A component reel, 178 mm across and 14.4 wide, stands on its rim in a sheet holder behind a tape feeder. When an operator pushes a new reel in too far, two posts must stop its rim before it hits the film mechanism, which begins 16 mm ahead of the lower post.

The posts stand square on a 1.5 mm sheet, in 4 mm holes countersunk at the back. From the lower one, the other is 54 mm back and 95 up. A reel at rest has its centre about 99 mm behind the lower post and 24 below it, clear of both.

Both flanges of the reel should meet the post. Allow for a 20 N push at the outer flange, 14 mm above the sheet. Nothing may stand more than 17.5 mm above the sheet, or project from its back, where the next feeder sits. Indoor use. We need 6,000 a year, two per feeder.

Each post is a plain stop fixed at one end, so I make it a shouldered rivet, turned from stainless 304 bar. The steel is ductile enough for its tail to be set into the countersink, which leaves the back of the sheet flush.

The post is 14.8 mm high, 0.4 more than the reel's width, so it stands across both flanges and stays well inside the 17.5 allowed. Its 5 mm diameter leaves a shoulder 0.5 mm wide round the 4 mm shank, and this seats on the sheet and keeps the post square.

The shank is the weakest section. A 20 N push 14 mm up gives 20 x 14 = 280 Nmm, and 280/6.28 = 45 MPa, which is low for this steel. A 0.6 mm chamfer at the free end keeps a reel from catching on it as it slides in.

The part in FreeCAD (millimetres):

```python
"""Reel post."""

import FreeCAD as App
import Part
from FreeCAD import Vector

PLATE_T = 1.5
PIN_D = 4
REEL_GAP = 14.8  # takes a reel 178 x 14.4 by its rim


def spindle(z, *steps):
    """A round piece from z upward; each step is (diameter, length), or (diameter, length, diameter at its end) for a cone."""
    pieces = []
    for d, length, *end in steps:
        if end:
            pieces.append(Part.makeCone(d / 2, end[0] / 2, length, Vector(0, 0, z)))
        else:
            pieces.append(Part.makeCylinder(d / 2, length, Vector(0, 0, z)))
        z += length
    return pieces[0].multiFuse(pieces[1:]).removeSplitter()


def tail(d, grip, sink=0.5):
    return (d + 2 * sink, sink, d), (d, grip - sink)


def head(d, height, edge=0.3):
    return (d, height - edge), (d, edge, d - 2 * edge)


result = spindle(-PLATE_T, *tail(PIN_D, PLATE_T), *head(5, REEL_GAP, 0.6))
Part.show(result)
```
